Four of these stand a 31 g toy quadcopter on the floor, one under each motor. Datum: the floor, on the motor's axis.

The motor housing ends in a flat face 6.5 across at 4.8 mm. Its ABS floor is 1.05 thick, with a 3.05 hole on the axis. Above that floor there is room 4.7 across up to 7.0; motor leads run above. The foot is pushed in from below by hand, without glue, and must stay in through crashes and 1 m drops.

When the craft is folded, feet from the two sides meet sole to sole, so none may reach below the datum. The camera's lens ring then passes 3.7 mm from the foot's axis. It should be quiet on a table and not scratch it. We use 800,000 a year.

Rubber does three of the jobs at once: it cushions, it does not scratch, and it squeezes through a hole and springs back. That allows a one-piece push-in foot.

The body is 6.2 across, just inside the housing's face and 0.6 clear of the lens ring. It rounds off to a small flat at the floor, about 2.2 across, so it slides over an edge instead of catching.

The stem is 3.05, filling the hole, and above the floor a barb of 3.7 holds behind it by about 0.3 all round. The barb is 1.0 high and ends at 6.85, below the leads. A 1.6 hole down the middle from the top lets the barb fold inward on the way in.

It is pressed in a two-part mould that opens at the foot's top face. The barb is an undercut, but soft enough to strip out of the tool.

CAD program (FreeCAD, mm):

```python
"""Foot."""

import math

import FreeCAD as App
import Part
from FreeCAD import Vector

WALL = 1.05
CUP_END_Z = 4.8
FOOT_R, FOOT_CENTRE_Z = 3.1, 2.9
FOOT_HOLE_D, FOOT_BARB_D, FOOT_BARB_H, FOOT_CORE_D, FOOT_CORE_Z = 3.05, 3.7, 1.0, 1.6, 3.6  # the hole would take a 3 mm lamp instead

# Ball with a flat underside
flat_r = math.sqrt(FOOT_R**2 - FOOT_CENTRE_Z**2)
diagonal = FOOT_R * math.sqrt(0.5)
ball = Part.Arc(
    Vector(flat_r, 0, 0),
    Vector(diagonal, 0, FOOT_CENTRE_Z - diagonal),
    Vector(FOOT_R, 0, FOOT_CENTRE_Z),
).toShape()

# Stem with a barb that snaps into the cup; its core lets the barb give
stem, barb = FOOT_HOLE_D / 2, CUP_END_Z + WALL
outline = Part.makePolygon([
    Vector(FOOT_R, 0, FOOT_CENTRE_Z),
    Vector(FOOT_R, 0, CUP_END_Z),
    Vector(stem, 0, CUP_END_Z),
    Vector(stem, 0, barb),
    Vector(FOOT_BARB_D / 2, 0, barb),
    Vector(FOOT_BARB_D / 2, 0, barb + 0.25),
    Vector(stem - 0.2, 0, barb + FOOT_BARB_H),
    Vector(FOOT_CORE_D / 2, 0, barb + FOOT_BARB_H),
    Vector(FOOT_CORE_D / 2 - 0.05, 0, FOOT_CORE_Z),
    Vector(0, 0, FOOT_CORE_Z),
    Vector(0, 0, 0),
    Vector(flat_r, 0, 0),
])

profile = Part.Face(Part.Wire([ball] + outline.Edges))
result = profile.revolve(Vector(0, 0, 0), Vector(0, 0, 1), 360)
Part.show(result)
```
